This part closes the outer side of a curved housing worn behind the head. The split is an arc of radius 70 mm, 48° to each side. Angles run from its middle, positive to the right as seen from the head, heights from the lower edge, depths inward from the arc.

- Inner shell's rim: 1.0 mm wall, 16.5 high, falling to 9.2 at the ends. Keep sweat out.
- Main board: outer face 3.5 deep, square to -20.5°. Hold it down at two holes, 13.5 left (3.4 high) and 15 right (12.6 high).
- On it, 7.5 high: a 1.6 mm light guide, and a soft key 9 mm to each side. Key neck 6.0 across, head 6.6, flange 7.0, 1.1 between them, from 4.0 above the board. They must survive 20 N.
- Switch board at 33.5°, 3.1 deep: hold it down too, at two holes, 5.8 left (5.4 high) and 0.2 right (3.6 high).
- Slider flange there, 10 x 2.7, centred 2.4 deep, underside 2.7 below the top and sloping 16° with it: carry it.
- Arm tenons, 2.5 x 3.2, reach 12.5 into both ends, centred 2.1 deep and 3.7 high, and hook inward behind a rib: lock them. Over each, the inner shell's bridge, 4.4 long and 6 high, stands 0.6 outside the arc: leave it room.
- Charging socket in the inner shell's top at -20.5°, in a recess 1.4 deep, from 7.4 left to 8.8 right. The recess's floor, 0.6 thick, runs out to the arc, and so does the socket's opening in it, 8.0 wide: close that.
- Cell, 30 x 11, at 12.7° and centred 8.25 high: its ends stand 1.05 outside the arc. Leave them room.
- 30,000 a year.

The cover has to seal, and also hold down what lies in the other shell. Injection-moulded PC-ABS does both in one piece, with a 1.0 mm face.

A lip 0.8 mm thick and 0.8 mm high enters the inner shell with 0.1 mm of play for glue. It stops for 22 mm at the socket's recess: there only the floor's 0.6 mm edge is glued to the cover, and a tongue closes the socket's opening. Posts end on the boards' faces over their holes. Two rails stand 0.1 mm under the slider's flange, so it runs freely but can't drop. The ends stay solid over the tenons.

Each key hole is 5.8 mm, 0.2 under the key's neck, so the soft neck seals. A boss inside and a recess outside leave a 1.1 mm ledge for head and flange to hold. The head rests on that ledge under a hard press.

The keys lean 20.5° from the direction in which the mould opens. Boss and recess therefore flare by 25°, which leaves 4.5° to draw. The holes for keys and light guide are straight and lean too, so the mould's halves must meet inside them. Keep flash off that line, as the keys' necks seal across it.

The part in CadQuery (millimetres):

```python
"""Outer shell. x runs to the right as seen from the head, y outward, z up from the lower edge; the arc's middle lies at y = 6.3."""

from math import asin, atan, cos, degrees, radians, sin, tan
import cadquery as cq

SIDES = (-1, 1)
LEAN, BEVEL, CREASE = 3, 20, 0.15  # top and bottom fall away from a crease just outside the seam
WALL = 1.0
LIP = 0.8
LIP_HIGH = 0.8
PLAY = 0.1
DRAFT = 1
R_SEAM, END = 70, 48
MIDDLE, ROOT = (0, 16.5, 6.3, 2.8, 1.4, 0.04, 0.95), (0, 9.2, 4.8, 1.7, 1.4, 0.04, 0.95)
HIGH, DEEP = MIDDLE[1:3]
FLAT_TO, SLOPE_FROM = 23.5, 31
SLOPE_RUN = END - (FLAT_TO + SLOPE_FROM) / 2
SLOPE = degrees(atan((HIGH - ROOT[1]) / (R_SEAM * radians(SLOPE_RUN))))
COVER_ROOM_X = 44.5
LIP_END = 44
BRIDGE_TOP, BRIDGE_L, BRIDGE_H = 0.6, 4.4, 6  # closes the inner shell over each arm's tenon
PORT_ANGLE = -20.5
RECESS_X = (-7.4, 8.8)
RECESS_DEEP = 1.4
FLOOR_Z = HIGH - RECESS_DEEP
SOCKET_W = 7.5
SOCKET_H = 2.45
FLOOR_T = 0.6
BOARD_T = 0.8
BOARD_Y = -4.3
BOARD_HOLES = ((-13.5, 3.4), (15, 12.6))
POST_D = 2.2
SOCKET_Y = BOARD_Y + BOARD_T + SOCKET_H / 2
KEY_X = (-9, 9)
KEY_Z = 7.5
KEY_HOLE = 5.8
KEY_WEB = 0.6
KEY_SEAT = 2.1
KEY_RIM = 3.8
KEY_HEAD, KEY_BOSS, KEY_FLARE, KEY_LEDGE = 6.6, 8, 25, KEY_RIM - KEY_WEB
LIGHT_Z = KEY_Z
LIGHT_D = 1.6
PLUNGER_TOP = 1.9
SLIDER_ANGLE = 33.5
SLIDER_Y = -2.4
FLANGE_L, FLANGE_W, FLANGE_T, FLANGE_Z, RAIL_X = 10, 2.7, 1.1, -1.6, 3.7
FORK_Z = -4.4
SWITCH_H = 1.4
SWITCH_HOLES = ((-3.1, -5.8), (3.1, -5.8))
ARM_BENDS, ARM_STRAIGHT = ((38, 30), (235, 90 - END - 30)), 2  # radius and angle
ARM_END = (4, 10.5, 3.8, 1.4, 2.1, 0.1, 0)
CORE_W = 2.5
CORE_H = 3.2
ROOT_Y, ROOT_Z, ROOT_L, ROOT_ROOM, CATCH_AT, BARB = -2.1, 3.7, 12.5, 0.5, 11, 0.4


def flank(depth, z0, z1, corner, crown, lean, facet=0):
    """One side of a section, from the top crease round to the bottom one."""
    mid = (z0 + z1) / 2
    reach = depth - crown * (z1 - mid) * depth / abs(depth)
    crease = cq.Vector(0, 0, z1)
    knee = cq.Vector(0, reach, z1 - abs(reach) * tan(radians(lean)))
    belly = cq.Vector(0, depth, mid)
    a, b = [knee + (p - knee) * min(corner / (p - knee).Length, 0.8) for p in (crease, belly)]
    knee = knee + ((a + b) * 0.5 - knee) * facet

    def low(*points):
        return [cq.Vector(0, p.y, 2 * mid - p.z) for p in points]

    return [
        cq.Edge.makeLine(crease, a),
        cq.Edge.makeBezier([a, knee, b]),
        cq.Edge.makeBezier([b, belly, *low(b)]),
        cq.Edge.makeBezier(low(b, knee, a)),
        cq.Edge.makeLine(*low(a, crease)),
    ]


def section(row, tall=0, deep=0, shift=0):
    """A row's outline, drawn in by tall at top and bottom and by deep at its faces; shift moves the crease."""
    z0, z1, inner, outer, corner, crown, facet = row
    shape = (z0 + tall, z1 - tall, corner - deep / 2, crown)
    edges = flank(deep - inner - shift, *shape, LEAN, facet) + flank(outer - deep - shift, *shape, BEVEL)
    return cq.Wire.assembleEdges(edges).moved(cq.Location((0, CREASE + shift, 0)))


def between(a, b, share):
    return tuple(u + (v - u) * share for u, v in zip(a, b))


def ramp(x, start, straight, end):
    """0 up to start; from there it bends into a straight line, which reaches 1 at end."""
    past, blend = max(x - start, 0), straight - start
    return (past ** 2 / (2 * blend) if past < blend else past - blend / 2) / (end - start - blend / 2)


def at(place, x=0, y=0, z=0):
    return cq.Vector(*(place * cq.Location((x, y, z))).toTuple()[0])


def way(place, x=0, y=0, z=0):
    return at(place, x, y, z) - at(place)


def placed(place, part):
    return cq.Workplane(obj=part.val().moved(place))


def block(place, x, y, z):
    box = cq.Workplane(origin=(x[0], y[0], z[0])).box(x[1] - x[0], y[1] - y[0], z[1] - z[0], centered=False)
    return placed(place, box)


def post(tip, way, width, height=None, length=9, draft=DRAFT):
    """A round post, or a rib of that height, which grows with its draft from the tip along way."""
    tip, way = cq.Vector(tip), cq.Vector(way)
    grow = length * tan(radians(draft))
    if height is None:
        return cq.Workplane(obj=cq.Solid.makeCone(width / 2, width / 2 + grow, length, tip, way))
    return (
        cq.Workplane(cq.Plane(tip, cq.Vector(0, 0, 1), way))
        .rect(height, width)
        .workplane(offset=length)
        .rect(height + 2 * grow, width + 2 * grow)
        .loft(ruled=True)
    )


def station(angle, z=0):
    """On the housing's seam: x along it, y outward."""
    return cq.Location((0, DEEP - R_SEAM, 0), (0, 0, 1), -angle) * cq.Location((0, R_SEAM, z))


def housing_row(angle):
    return between(MIDDLE, ROOT, ramp(abs(angle), FLAT_TO, SLOPE_FROM, END))


PORT = station(PORT_ANGLE)
SLIDER = station(SLIDER_ANGLE, housing_row(SLIDER_ANGLE)[1]) * cq.Location((0, 0, 0), (0, 1, 0), SLOPE)
FACING_OUT = cq.Location(cq.Plane((0, 0, 0), (-1, 0, 0), (0, 1, 0)))  # z outward, y up
BOARD = PORT * cq.Location((0, BOARD_Y, 0)) * FACING_OUT
SWITCH = SLIDER * cq.Location((0, SLIDER_Y - SWITCH_H / 2 - BOARD_T, FORK_Z)) * FACING_OUT


def on(board, x, y, z=0):
    """A place on a board: x as the product lies, y up, z from its underside."""
    return board * cq.Location((-x, y, z))


def housing_body(tall=0, deep=0, shift=0, end=END):
    angles = [end * k / 13 for k in range(-13, 14)]
    sections = [section(housing_row(a), tall, deep, shift).moved(station(a)) for a in angles]
    return cq.Workplane(obj=cq.Solid.makeLoft(sections))


def housing_inside(back=0):
    """All that lies on the head's side of the housing's seam."""
    return cq.Workplane(origin=(0, DEEP - R_SEAM, -30)).circle(R_SEAM - back).extrude(80)


def housing_midwall():
    return housing_body(WALL / 2, WALL / 2, 0, END - degrees(WALL / 2 / R_SEAM))


def at_end(side, outline, high, z=ROOT[1] / 2):
    """A prism at one end of the housing, from points (inward from the end, outward from the seam)."""
    prism = cq.Workplane().polyline([(-side * u, v) for u, v in outline]).close().extrude(high)
    return placed(station(side * END, z - high / 2), prism)


def bridge(side, low, high, more=0):
    """The inner shell's bridge over a tenon, grown by more to give its room in the cover. The slanted back lets that room draw."""
    top, back = BRIDGE_TOP + more, BRIDGE_L + 2 * more
    return at_end(side, [(-more, low), (back - top + low, low), (back, top), (-more, top)], high + 2 * more)


def tenon_room(side):
    """Room for a tenon and its barb, cut where the tenon reaches into the cover."""
    roof, floor, catch, end = ROOT_Y + (CORE_W + PLAY) / 2, ROOT_Y - (CORE_W + PLAY) / 2, CATCH_AT - PLAY / 2, ROOT_L + ROOT_ROOM
    outline = [(BRIDGE_L - 0.5, floor), (catch, floor), (catch, floor - BARB), (end, floor - BARB), (end, roof), (BRIDGE_L - 0.5, roof)]
    middle = at(core_place(1), *(ROOT_WAY * (-0.7 * ROOT_L)).toTuple())
    return at_end(side, outline, CORE_H + 4 * PLAY, middle.z)


def board_posts():
    """Posts along y over the boards' holes, cut off at the boards' faces."""
    spots = [on(board, *hole, BOARD_T) for board, holes in ((BOARD, BOARD_HOLES), (SWITCH, SWITCH_HOLES)) for hole in holes]
    return [
        post(at(spot) - cq.Vector(0, 1, 0), (0, 1, 0), POST_D).cut(block(spot, (-3, 3), (-3, 3), (-3, 0)))
        for spot in spots
    ]


def port_pad(more=0):
    """The inner shell's floor under the socket's recess, which runs out to the seam; the lip leaves it room."""
    left, right = [at(PORT, x, SOCKET_Y).x for x in RECESS_X]
    return post(((left + right) / 2, DEEP, FLOOR_Z), (0, -1, 0), right - left + 5 + 2 * more, 2 * FLOOR_T - PLAY / 2 + 14 * more, 18, 0.55 * DRAFT)


def key_holes(more=0):
    spots = [(x, KEY_Z, KEY_HOLE) for x in KEY_X] + [(0, LIGHT_Z, LIGHT_D + 2 * PLAY)]
    turn = cq.Location((0, 0, 0), (0, 0, 1), 90)
    return [placed(on(BOARD, x, z, 3.5) * turn, cq.Workplane().circle(d / 2 + more).extrude(4.5)) for x, z, d in spots]


def key_cones(d, floor, high=2):
    """Square to each key, and flared so that they draw along the cover's pull."""
    cone = cq.Solid.makeCone(d / 2, d / 2 + high * tan(radians(KEY_FLARE)), high, cq.Vector(0, 0, floor), cq.Vector(0, 0, 1))
    return [placed(on(BOARD, x, KEY_Z, BOARD_T + PLUNGER_TOP), cq.Workplane(obj=cone)) for x in KEY_X]


def key_recesses():
    return key_cones(KEY_HEAD + 2 * PLAY, KEY_LEDGE)


def make_outer_shell():
    room = housing_body(WALL + PLAY + LIP, WALL, -LIP_HIGH - 2 * CREASE).intersect(
        block(cq.Location((0, 0, 0)), (-COVER_ROOM_X, COVER_ROOM_X), (-30, 30), (0, HIGH))
    )
    tongue = post((at(PORT, y=-LIP_HIGH / 2).x, -4, FLOOR_Z - WALL / 2), (0, 1, 0), SOCKET_W - 0.6, WALL - 2 * PLAY)  # closes the opening behind the socket
    rails = [
        post(at(SLIDER, x * RAIL_X, SLIDER_Y, FLANGE_Z - FLANGE_T / 2 - 0.2) - cq.Vector(0, 0.4, 0), (0, 1, 0), WALL, 2 * WALL)
        for x in SIDES
    ]
    flange_room = block(SLIDER, (-FLANGE_L, FLANGE_L), (-FLANGE_L, SLIDER_Y + FLANGE_W / 2 + PLAY), (FLANGE_Z - FLANGE_T - PLAY, 0))
    midwall = housing_midwall()
    lip = (
        housing_body(WALL + PLAY, WALL + PLAY, 0, LIP_END)
        .cut(housing_inside(LIP_HIGH))
        .cut(port_pad(PLAY).intersect(housing_inside()))
    )
    shell = (
        housing_body()
        .cut(housing_inside())
        .union(lip)
        .cut(room)
        .union(tongue.intersect(block(PORT, (-SOCKET_W, SOCKET_W), (-LIP_HIGH + PLAY / 2, WALL), (0, HIGH))))
    )
    for p in board_posts():
        shell = shell.union(p.intersect(midwall))
    for rail in rails:  # carry the slider's flange
        shell = shell.union(rail.cut(flange_room).intersect(midwall))
    for boss in key_cones(KEY_BOSS, KEY_SEAT):  # boss and recess leave a ledge round each key's hole
        shell = shell.union(boss.intersect(midwall))
    for hollow in key_holes() + key_recesses():
        shell = shell.cut(hollow)
    for side in SIDES:
        shell = shell.cut(tenon_room(side)).cut(bridge(side, -WALL, BRIDGE_H, PLAY))
    return shell


ROOT_WAY, ARM_ROOT = way(station(END), x=1), at(station(END, ROOT_Z), y=ROOT_Y)


def core_drop():
    """How far the core's middle runs toward -y as it lies flat, from the housing's end."""
    (shoulder, first), (sweep, second) = ARM_BENDS
    a, b, c = radians(END), radians(END + first), radians(END + first + second)
    return shoulder * (cos(a) - cos(b)) + ARM_STRAIGHT * sin(b) + sweep * (cos(b) - cos(c))


POD_Z = sum(ARM_END[:2]) / 2
RISE = degrees(asin((POD_Z - ARM_ROOT.z) / core_drop()))


def core_place(side):
    return cq.Location((side * ARM_ROOT.x, ARM_ROOT.y, ARM_ROOT.z), (1, 0, 0), -RISE)


result = make_outer_shell()
```
